When a drone's arm is pushed into its hub, its electric plug must find the socket by itself. This piece holds the plug in the arm's inner end. Datum: the tube's end face, on its axis, x into the tube.
- Carbon tube: 35 mm outside, 29 mm bore.
- Plug: 22 mm wide, 11 mm high and 22 mm long, with the two corners on the right, as one looks into the tube, cut by 2.5 mm. Its mouth lies at x −2, its long side level.
- The tube enters a 35 mm clamp bore, plug first.
- An M3 screw comes through the top of the tube at x 13 and reaches 1 mm into its bore.
- Mating may take 100 N. Damp and dust must stay out of the tube.
- Yearly need: 400.

The keyed opening would be slow to machine, so I print it in PA12. The body is 28.6 mm across, which leaves 0.2 mm a side for adhesive in the tube, and the plug's opening has the same gap. I cut it right through to x 18, 20 mm deep. The plug's two uncut corners stand 12.3 mm from the axis, and so does the inside of the wall, so a cut that ended at x 16 would leave them no gap over the last 2 mm, and a slightly tight print would stop the plug. The wall keeps 1.7 mm at those corners.

From x −2 to 8 the piece is solid round the plug. This 10 mm floor takes the mating push through the bond and shuts the tube. Behind it only a 2 mm wall runs on, to x 18. A 3.4 mm hole in the top of that wall, at x 13, lets the screw through; lined up with the tube's hole, it also sets the plug level while the adhesive cures.

A lip covers the tube's end. It tapers from 34.6 to 32.6 mm, so it leads the tube into the clamp.

The model, in CadQuery:

```python
"""Plug holder. Seals the tube, holds the arm's plug, and leads the tube into its clamp; the tube's clocking hole sets it. x = 0 on the tube's end."""

import math
import cadquery as cq

LEAD_IN = 0.5
PRINT_GAP = 0.4
CLEAR = {2.5: 2.9, 3: 3.4, 4: 4.5, 5: 5.5}  # clearance holes
ARM_TUBE = (35, 31)
STUB_TUBE = (ARM_TUBE[0], 29)  # the tube that this piece closes: outside, bore
ROOT_R, ROOT_L, ROOT_LAND = 220, 60, 10
STUB_R = 182
ROOT_CLOCK_X = (ROOT_LAND - ROOT_L) / 2
STUB_CLOCK_X = ROOT_R + ROOT_CLOCK_X - STUB_R
ARM_PLUG = (22, 11)
ARM_PLUG_KEY = 2.5
HOLDER_LIP, HOLDER_FLOOR, HOLDER_L, HOLDER_WALL = 2, 8, 18, 2


def along_x(points):
    """Half section of a piece turned about x, from (x, diameter)."""
    return cq.Workplane("XY").polyline([(x, d / 2) for x, d in points]).close()


def plug_section(grown):
    """The arm plug's outline, so much larger all round; two cut corners key it."""
    width, height = (size + 2 * grown for size in ARM_PLUG)
    return cq.Sketch().rect(width, height).vertices("<X").chamfer(ARM_PLUG_KEY + grown * (2 - math.sqrt(2))).reset()


lip, d = (size - PRINT_GAP for size in STUB_TUBE)
holder = along_x([(-HOLDER_LIP, 0), (-HOLDER_LIP, lip - HOLDER_LIP), (0, lip), (0, d), (HOLDER_L - LEAD_IN, d), (HOLDER_L, d - 2 * LEAD_IN), (HOLDER_L, d - 2 * HOLDER_WALL),
                  (HOLDER_FLOOR, d - 2 * HOLDER_WALL), (HOLDER_FLOOR, 0)]).revolve(360, (0, 0, 0), (1, 0, 0))
plug = cq.Workplane("YZ", origin=(-HOLDER_LIP, 0, 0)).placeSketch(plug_section(PRINT_GAP / 2)).extrude(HOLDER_LIP + HOLDER_L)
holder = holder.cut(plug)  # right through, as the plug's corners reach the wall
holder = holder.cut(cq.Workplane("XY", origin=(STUB_CLOCK_X, 0, 0)).circle(CLEAR[3] / 2).extrude(d))

result = holder
```
